- Carries 30 magnets of an outer-rotor motor and closes the flux behind them.
- Magnets: flat blocks 45 x 10.6 x 2.5 mm, glued edge to edge, poles alternating. Their faces must leave about 0.5 mm to a stator 100 mm across. Mean field at the magnets: about 0.8 T.
- Seat: an aluminium rim, 111.5 mm bore, 46 mm long with its lead-in, and a step to 110 mm at its far end. The ring enters through a 112 mm bore; the rim can be heated to 180 °C for this.
- Cover spigots begin 0.5 mm beyond each end of the seat.
- Fixed insulators at the stator's ends reach 49.9 mm radius.
- Torque: 25 N m peak, also when warm.
- Damp indoor air is possible.
- 5,000 a year.

Flux has to pass from each magnet to its neighbours, so the ring is mild steel, S235, turned from seamless tube and zinc plated.

The bore follows from the magnets. At 106.5 mm their flat backs touch the bore along their edges, and their faces stand 50.49 mm from the axis, which leaves 0.49 mm to the stator.

The outside is 111.6 mm: 0.1 mm over the seat for a shrink fit, yet small enough for the 112 mm entry. That leaves a wall of 2.55 mm. Half a magnet's flux goes each way, 5.3 mm × 0.8 T / 2.55 mm = 1.7 T, which mild steel still carries.

The ring is 46 mm long. One millimetre of that is a lip at the far end, 105 mm inside, where every magnet stops; the other 45 mm is the magnets' own length. The lip clears the fixed insulators by 2.6 mm. A band knurled after turning keys the ring when the rim is warm.

The part in CadQuery (millimetres):

```python
"""Rotor ring."""

import cadquery as cq

RING_SEAT_D = 111.5  # the rim's seat; the ring and its knurl pass clear through the 112 mm entry
EDGE_BREAK = 0.3
RING_BORE = 106.5
RING_SHRINK = 0.1
RING_Z, RING_LIP_D, RING_LIP_T = 23, 105, 1  # half its length, and the lip that the magnets stop on


def ring_bore():
    """From the end at +z, toward the rim's entry: the seat of the magnets, and their lip at the far end, -z."""
    r, lip = RING_BORE / 2, RING_LIP_T - RING_Z
    return [(r + EDGE_BREAK, RING_Z), (r, RING_Z - EDGE_BREAK), (r, lip), (RING_LIP_D / 2, lip), (RING_LIP_D / 2, -RING_Z)]


outside = (RING_SEAT_D + RING_SHRINK) / 2
ring = (
    cq.Workplane("XZ")
    .polyline([*ring_bore(), (outside, -RING_Z), (outside, RING_Z)])
    .close()
    .revolve(360, (0, 0, 0), (0, 1, 0))
    .edges("%CIRCLE")
    .edges(cq.selectors.RadiusNthSelector(-1))
    .chamfer(EDGE_BREAK)
)

result = ring
```
